Please design the flat panel that joins the upper cover of a small transport robot to its lift frame, and roofs the slot through which a lidar looks out. Its edge shows as a black line round the body, 500 mm square with corner radius 105.

Measure from the centre, front toward -y.
- Below, the lift frame has M5 threads at (±108, ±38).
- A 194 mm square carriage must pass through the middle. The lift motor, 52 across, stands up through it at (0, 81) and shifts ±3 in y for belt tension.
- The cover above is held by eight M4 screws from below, at (±96, -237), (±237, ±96) and (±132, 237). Nothing may stand out under their heads.
- The slot's lining hangs from six M4 screws at (±60, -132), (±160, -87) and (±215, -18).
- A warm motor driver, 126 x 97, lies below (0, 156).

Only the cover's weight and a leaning hand load it. 300 a year.

Everything here is flat, so I rout the panel from black ABS sheet. The colour goes right through, and the cut edge can be the visible line without paint.

It is 6 mm thick, which takes the full length of a 6 mm brass M4 insert at each of the six lining screws. It also lets the eight cover screws be countersunk flush in the underside.

The central opening is 200 x 212 mm. It clears the carriage by 3 mm at the sides. I shift it 6 mm to the rear, so that its edge lies at y = 112: the motor reaches 107, or 110 with the belt at its tightest. A second opening, 240 x 70, lies over the driver and lets warm air rise into the cover. A 28 mm web remains between the two.

Four plain 5.5 mm holes take the screws to the lift frame. I rout it underside up, so openings, holes and countersinks come from one side.

CAD program (FreeCAD, mm):

```python
"""Slot roof."""

import math

import FreeCAD as App
import Part
from FreeCAD import Vector

BASE, CORNER = 500, 105  # plan at the seam
WALL, DRAFT = 3, 1  # draft on the upright walls
SEAM = 214
ROOF_T = 6
BLOCK_HOLE = 10
BLOCK_ALONG = 96
BLOCK_AT_DOOR = 132
CLEAR = {3: 3.4, 4: 4.5, 5: 5.5, 6: 6.6, 8: 9}
SUNK = {4: 8.96, 5: 11.2, 6: 13.44, 8: 17.92}  # ISO 10642
SLOPE = math.tan(math.radians(DRAFT))
COVER_Z = SEAM + ROOF_T
SIDES = (1, -1)  # left, right


def square(a, b):
    return [(sx * a, sy * b) for sy in (-1, 1) for sx in SIDES]


def half_width(z):
    """The skin's half width at height z."""
    return BASE / 2 + (SEAM - z) * SLOPE


def block_holes(z):
    points = []
    for heading in (0, 90, 180, 270):
        turn = App.Rotation(Vector(0, 0, 1), heading)
        along = BLOCK_AT_DOOR if heading == 180 else BLOCK_ALONG
        for s in SIDES:
            p = turn.multVec(Vector(s * along, WALL - half_width(z) + BLOCK_HOLE, 0))
            points.append((p.x, p.y))
    return points


ROOF_SCREWS = square(108, 38)
LINER_SCREWS = [(s * x, y) for s in SIDES for x, y in ((60, -132), (160, -87), (215, -18))]


def pad(w, l, r, z0, z1, at=(0, 0)):
    x, y = at
    box = Part.makeBox(w, l, z1 - z0, Vector(x - w / 2, y - l / 2, z0))
    upright = [e for e in box.Edges if e.BoundBox.ZLength > (z1 - z0) / 2]
    return box.makeFillet(r, upright)


def posts(d, z0, z1, at):
    return [Part.makeCylinder(d / 2, z1 - z0, Vector(x, y, z0)) for x, y in at]


def sunk_holes(size, depth, at):
    """Countersunk clearance holes, up from the underside at each point."""
    r, sunk_r = CLEAR[size] / 2, SUNK[size] / 2
    sink = sunk_r - r  # 90 degree countersink
    tools = []
    for x, y in at:
        cone = Part.makeCone(sunk_r, r, sink, Vector(x, y, 0))
        shank = Part.makeCylinder(r, depth - sink, Vector(x, y, sink))
        tools.append(cone.fuse(shank))
    return tools


def make_slot_roof():
    """Its edge is the black seam. It is drawn from its underside."""
    roof = pad(BASE, BASE, CORNER, 0, ROOF_T)
    cuts = [
        pad(200, 212, 18, 0, ROOF_T, (0, 6)),  # the lift passes
        pad(240, 70, 18, 0, ROOF_T, (0, 175)),  # air from the drivers rises into the cover
    ]
    cuts += posts(CLEAR[5], 0, ROOF_T, ROOF_SCREWS)
    cuts += posts(5, 0, ROOF_T, LINER_SCREWS)  # M4 inserts
    cuts += sunk_holes(4, ROOF_T, block_holes(COVER_Z))
    return roof.cut(cuts)


result = make_slot_roof()
Part.show(result)
```
